Water for a stone-milling spindle has to enter its cooling jacket, come back, and then spray the cutter from three M10 nozzles, whose 15 mm shoulders are coned to sit in a seat drilled with a 118° point. This part does the routing under the spindle's lower face, which is the datum. The spindle's nose, 100 mm across, passes through it and ends 69 mm below. In the face are four M6 threads on a 178 mm circle, an 8 mm jacket inlet 90 mm from the axis and 50° past one of the threads, anticlockwise from above, and an 8 mm outlet 68 mm from the axis, 160° further round. The cutter's tip is 300 mm below. The hose union has an M12 × 1 thread. Supply is 3 bar, with about 16 l/min expected, and abrasive slurry covers the outside. The yearly number is 60.

A single ring avoids loose pipes where chips and slurry fly. It is turned from 6061-T6, 200 mm outside, 100.2 inside and 35 high, then painted against the water.

The union enters from the side and meets an 8 mm hole up to the jacket's inlet, which has its own small O-ring. Returning water falls into a gallery milled in the top face, 13 mm wide and 20 deep, at the outlet's radius. Slanting 5 mm holes lead from it to the nozzles. O-ring grooves lie inside and outside the gallery. At 3 bar the water pushes the ring off with about 3.3 kN, or 0.8 kN on each M6 screw.

The nozzles sit 84 mm from the axis and 268 mm above the tip, so their threads lean in by 17° to hit it. The screw heads are sunk 10 mm into the underside.

The model, in FreeCAD:

```python
"""Nozzle ring. Z runs up the spindle's axis; the spindle's lower face, which the ring's top meets, is at z = -117."""

import math
import FreeCAD as App
import Part
from FreeCAD import Vector

PITCH = {10: 1.5}
FINE = {12: 1}  # pitches of plugs, fittings and rod ends
CLEAR = {6: 6.6}
CAP_HEAD = {6: 10}  # ISO 4762: head
JOBBER = 118  # the point of a plain twist drill
UP = Vector(0, 0, 1)


def polar(radius, angle, z=0):
    return Vector(radius * math.cos(math.radians(angle)), radius * math.sin(math.radians(angle)), z)


def annulus(outside, bore, low, high):
    """A round piece with a bore, from its diameters, its lower face and its height."""
    at = Vector(0, 0, low)
    return Part.makeCylinder(outside / 2, high, at).cut(Part.makeCylinder(bore / 2, high, at))


def drilled(at, way, d, depth, point=140):
    """A drilled hole with its point; it starts 0.5 outside the face."""
    hole = Part.makeCylinder(d / 2, depth + 0.5, at - way * 0.5, way)
    tip = Part.makeCone(d / 2, 0, d / 2 / math.tan(math.radians(point / 2)), at + way * depth, way)
    return hole.fuse(tip)


def tapped(at, way, d, depth, pitch):
    """The thread at its full diameter, and the deeper hole of the drill that goes first."""
    return [Part.makeCylinder(d / 2, depth + 0.5, at - way * 0.5, way), drilled(at, way, d - pitch, depth + 3 * pitch)]


def o_ring_groove(top, bore):
    """In a face, for a cord of 2.5, which it squeezes by a fifth."""
    return annulus(bore + 6, bore - 1, top - 2, 2)


BRACKET_LOW = -102
RING_BOLTS_PCD, RING_BOLTS_COUNT, RING_BOLTS_M = 178, 4, 6
RING_TOP, RING_LOW = BRACKET_LOW - 15, -152
SPINDLE_NOSE_D = 100
WATER_ANGLE, WATER_FEED_R, WATER_GALLERY_R, WATER_WAY, WATER_SEALS = 140, 90, 68, 8, (111, 156)
WATER_INLET, WATER_FEED = polar(100, WATER_ANGLE, RING_TOP - 14), polar(WATER_FEED_R, WATER_ANGLE, RING_TOP)
NOZZLE_ANGLES, NOZZLE_R, NOZZLE_AIM = (-10, 50, 110), 84, 17  # they point at the cutter's tip

# ring, with every outer corner chamfered
ring = annulus(200, SPINDLE_NOSE_D + 0.2, RING_LOW, RING_TOP - RING_LOW)
ring = ring.makeChamfer(1, [e for e in ring.Edges if isinstance(e.Curve, Part.Circle)])

# water gallery
cuts = [annulus(2 * WATER_GALLERY_R + 13, 2 * WATER_GALLERY_R - 13, RING_TOP - 20, 20)]
cuts += [o_ring_groove(RING_TOP, bore) for bore in WATER_SEALS]

# seat of the feed's O-ring
cuts.append(Part.makeCylinder(13 / 2, 1.5, WATER_FEED - UP * 1.5))

# ring screws and their counterbores
sunk = 10
for k in range(RING_BOLTS_COUNT):
    spot = polar(RING_BOLTS_PCD / 2, k * 360 / RING_BOLTS_COUNT, RING_LOW)
    cuts.append(Part.makeCylinder((CAP_HEAD[RING_BOLTS_M] + 1.5) / 2, sunk, spot))
    cuts.append(drilled(spot + UP * sunk, UP, CLEAR[RING_BOLTS_M], RING_TOP - RING_LOW - sunk + 0.5))

# feed of the jacket
cuts.append(drilled(WATER_FEED, -UP, WATER_WAY, 14))

# feeds from the gallery
for a in NOZZLE_ANGLES:
    way = polar(math.sin(math.radians(50)), a, -math.cos(math.radians(50)))
    cuts.append(drilled(polar(WATER_GALLERY_R, a, RING_TOP), way, 5, 26))

# water inlet
cuts += tapped(WATER_INLET, polar(-1, WATER_ANGLE), 12, 11, FINE[12])

# nozzles
for a in NOZZLE_ANGLES:
    at = polar(NOZZLE_R, a, RING_LOW + 3)
    way = polar(math.sin(math.radians(NOZZLE_AIM)), a, math.cos(math.radians(NOZZLE_AIM)))
    cuts.append(drilled(at - way * 6, way, 15.5, 5.85, JOBBER))
    cuts += tapped(at, way, 10, 15, PITCH[10])

for cut in cuts:
    ring = ring.cut(cut)

result = ring
Part.show(result)
```
